Each end of a transformer's 15 kV winding, 520 mm high, needs a part that insulates it and packs it out by 10 mm to the face of a pressing ring, under a clamping force of up to 32 kN. From the limb's axis, the winding is an oval band between radii 150.2 and 188 mm about centres 40 mm in front and 60 mm behind; an oil duct from radius 164 to 169.1 mm runs round its front and rear ends, beyond 60 mm in front of and 80 mm behind the axis, and must stay open. At the upper end eight insulated leads 10 mm across rise on a radius of 178.5 mm about the front centre, at 7.5, 22.5, 37.5 and 58 mm to each side; the oil reaches 100 °C, and 1200 parts are needed a year.

Pressboard insulates, soaks up oil and bears pressure, so I rout the ring from laminated board 10 thick, to the same oval as the winding.

Two curved slots, 5.1 wide, continue the duct through the ring. They end where the duct ends, so each long side stays solid for 140 and holds the inner and outer bands together. Corners of radius 2.2 suit a cutter of 4.

The eight lead holes are 11 across, 0.5 clear of the lead all round. On their radius they leave about 4 of board to the slot and 4 to the outer edge. The lower ring has no use for them, but with the same holes one pattern serves both ends.

About 42,000 mm² of board is left. If this ring took the whole force, it would bear 32,000 / 42,000 = 0.8 MPa on average.

The part in build123d (millimetres):

```python
"""End ring."""

import math
from build123d import *

COIL_STRAIGHT, LEAD_BULGE = 40, 20  # oval coils, longer at the rear where the lead bars of the low-voltage winding inside lie
HV_R = (150.2, 188)
DUCT = 5.1
HV_DUCT_R = 164
DUCT_START = 20
DUCT_CORNER = 2.2
END_RING_T = 10
LEAD_HOLE = 11
LEAD_PITCH = 15
LEAD_R = 178.5
LINE_DX = 58  # the line leads stand off from the six tap leads between them
LEAD_DXS = [-LINE_DX, *[LEAD_PITCH * (i - 2.5) for i in range(6)], LINE_DX]


def oval(radius, bulge):
    with BuildSketch() as sketch:
        with Locations((0, bulge / 2)):
            SlotCenterToCenter(2 * COIL_STRAIGHT + bulge, 2 * radius, rotation=90)
    return sketch.sketch


def oval_band(inside, outside, bulge=LEAD_BULGE):
    return oval(outside, bulge) - oval(inside, bulge)


def hv_ducts():
    """Round the winding's front and rear ends."""
    band = oval_band(HV_DUCT_R, HV_DUCT_R + DUCT)
    with BuildSketch() as sketch:
        add(band)
        with Locations((0, LEAD_BULGE / 2)):
            Rectangle(2 * HV_R[1], 2 * (COIL_STRAIGHT + DUCT_START) + LEAD_BULGE, mode=Mode.SUBTRACT)
    return sketch.sketch


def slotted_ring(section, ducts):
    """Packs a winding's end out to the pressing ring, and leaves its ducts open."""
    with BuildPart() as end_ring:
        extrude(section, END_RING_T)
        with BuildSketch() as slots:
            add(ducts)
            fillet(slots.edges().filter_by(lambda edge: edge.length < 2 * DUCT).vertices(), DUCT_CORNER)
        extrude(amount=END_RING_T, mode=Mode.SUBTRACT)
    return end_ring.part


def lead_exit(dx):
    return dx, -COIL_STRAIGHT - math.sqrt(LEAD_R ** 2 - dx ** 2)


blank = slotted_ring(oval_band(*HV_R), hv_ducts())
with BuildPart() as end_ring:
    add(blank)
    with Locations(*[lead_exit(dx) for dx in LEAD_DXS]):
        Hole(LEAD_HOLE / 2)

result = end_ring.part
```
